A miniature rail runs above a small actuator, parallel to its screw. This part carries the rail. Take x from the motor's rear face, y from the centreline and heights from the housing's top.
- It may rest only on the housing, x 60 to 79. The motor behind is just as high but must stay removable. A mounting plate starts at x = 86.
- The housing has four M3 threads at x 65.5 and 74.5, y ±10.5, and two Ø2 pins at x 70, y ±12, standing 2.5 proud.
- Rail: 14 wide, x 0.5 to 84.5, foot at height 6, M3 holes at x 10.5, 40.5 and 70.5. Its carriage, 25 wide, passes 2 mm above the foot.
- A Ø5 pin on the slide runs at y = 11, its tip at height 3, from x 7 to 48. There a rubber buffer, 6 wide and 9 long, must stop it with 300 N.
- The carriage bears 20 N, centred at x 28 to 68.
- 2,000 a year.

The rail needs a straight seat, square to its fixings, so the base is milled from 6061 flat bar. It is 37 mm wide, 6.5 thick and 85.5 long, and ends 0.5 mm short of the plate.

Only a pad at x 60.5 to 79 touches the housing. The rest is cut back by 1 mm, so the motor can slide out below. The longest overhang to the carriage's centre is 32.5 mm, where 20 N bends the base by 0.009 mm.

The rail's seat is 14.1 wide and 0.5 deep. The rail is pushed against one flank, which sets its direction. One pin has a round hole and the other a slot of 2.02 x 2.5 mm, so the pins fix the angle without fighting over their spacing.

The M3 heads are sunk 3.2 mm, as the carriage passes 1.5 mm above the surface. A groove, 6 wide and 4 deep, clears the moving pin's tip by 0.5 mm and holds the buffer in its round end.

The part in CadQuery (millimetres):

```python
"""Guide base. x is the station; the pad lies on z = 0."""

import math
import cadquery as cq

M3 = 3
dowel_d = 2
dowel_drill = 1.85
ream_spare = 0.5
cap_length, bracket_length, housing_length, flange_thickness = 12.5, 30, 19, 7
sheet, stator_sheets = 0.5, 35
stack = sheet * stator_sheets  # stacked to this height within half a sheet: the count follows the strip's gauge
stator_x = cap_length
bracket_x = stator_x + stack
housing_x = bracket_x + bracket_length
flange_x = housing_x + housing_length
front_x = flange_x + flange_thickness
lead_in = 0.3
stroke = 40
overrun = 0.5
base_width, base_height, base_bevel, base_relief, rail_seat_depth = 37, 6.5, 3, 1, 0.5
base_length = front_x - 0.5  # short of the mounting face
pad_start, pad_end = housing_x + 0.5, flange_x
base_screws_x, base_screw_pitch, base_screw_span = 70, 9, 21
base_dowel_span = 24
base_dowel_depth = 3
dowel_slot_width, dowel_slot_length = 2.02, 2.5  # the dowel at y = -12 stands in a slot of the base, which takes up the difference in span
m3_hole_d, m3_head_d, m3_head_depth = 3.4, 6, 3.2
rail_x = 0.5
rail_width = 14
rail_first_hole = 10
rail_pitch = 30
rail_seat_play = 0.1
rail_seat_width, rail_seat_y = rail_width + rail_seat_play, rail_seat_play / 2
rail_holes = [rail_first_hole + k * rail_pitch for k in range(3)]
stop_x = 7.5
stop_y = 11
stop_pin_d = 5
groove_x, groove_width, groove_depth, buffer_length = 4, 6, 4, 9
buffer_x = stop_x + stop_pin_d / 2 + stroke + overrun
groove_end = buffer_x + buffer_length


def slope(degrees):
    return math.tan(math.radians(degrees))


def grid(across, up):
    return [(a * across / 2, b * up / 2) for a, b in ((1, 1), (-1, 1), (-1, -1), (1, -1))]


base_spots = [(base_screws_x + x, y) for x, y in grid(base_screw_pitch, base_screw_span)]
dowel_spots = [(base_screws_x, side * base_dowel_span / 2) for side in (1, -1)]
slot_dowel_spot = dowel_spots[1]


def turned(profile):
    """A body of revolution about z, from (diameter, z) corners."""
    points = [(d / 2, z) for d, z in profile]
    return cq.Workplane("XZ").polyline(points).close().revolve(360, (0, 0), (0, 1))


def dowel_hole(depth):
    """A blind reamed hole that runs down from z = 0."""
    floor = -depth - ream_spare
    return turned([(0, 0), (dowel_d + 2 * lead_in, 0), (dowel_d, -lead_in), (dowel_d, -depth), (dowel_drill, -depth), (dowel_drill, floor), (0, floor - dowel_drill / 2 * slope(20))])


def base_section():
    half, top = base_width / 2, base_height
    side = [(half, 0), (half, top - base_bevel), (half - base_bevel, top)]
    return side + [(-y, z) for y, z in reversed(side)]


base = cq.Workplane("YZ").polyline(base_section()).close().extrude(base_length)
base = base.cut(
    cq.Workplane("YZ")
    .center(rail_seat_y, base_height)
    .rect(rail_seat_width, 2 * rail_seat_depth)
    .extrude(base_length)
)
for start, end in ((0, pad_start), (pad_end, base_length)):
    base = base.cut(
        cq.Workplane("XY")
        .box(end - start, base_width, base_relief, centered=(False, True, False))
        .translate((start, 0, 0))
    )

top_plane = cq.Workplane("XY", origin=(0, 0, base_height))
base = (
    base.copyWorkplane(top_plane)
    .pushPoints(base_spots)
    .cboreHole(m3_hole_d, m3_head_d, m3_head_depth)
)
base = (
    base.copyWorkplane(top_plane)
    .pushPoints([(rail_x + x, 0) for x in rail_holes])
    .hole(M3)
)

for x, y in dowel_spots:
    base = base.cut(
        dowel_hole(base_dowel_depth)
        .rotate((0, 0, 0), (1, 0, 0), 180)
        .translate((x, y, 0))
    )
base = base.cut(
    cq.Workplane("XY")
    .center(*slot_dowel_spot)
    .slot2D(dowel_slot_length, dowel_slot_width, 90)
    .extrude(base_dowel_depth)
)
base = base.cut(
    cq.Workplane("XY")
    .center(*slot_dowel_spot)
    .slot2D(dowel_slot_length + 2 * lead_in, dowel_slot_width + 2 * lead_in, 90)
    .extrude(lead_in, taper=45)
)

base = base.cut(
    cq.Workplane("XY", origin=(0, 0, base_height))
    .center((groove_x + groove_end) / 2, stop_y)
    .slot2D(groove_end - groove_x, groove_width)
    .extrude(-groove_depth)
)

result = base
```
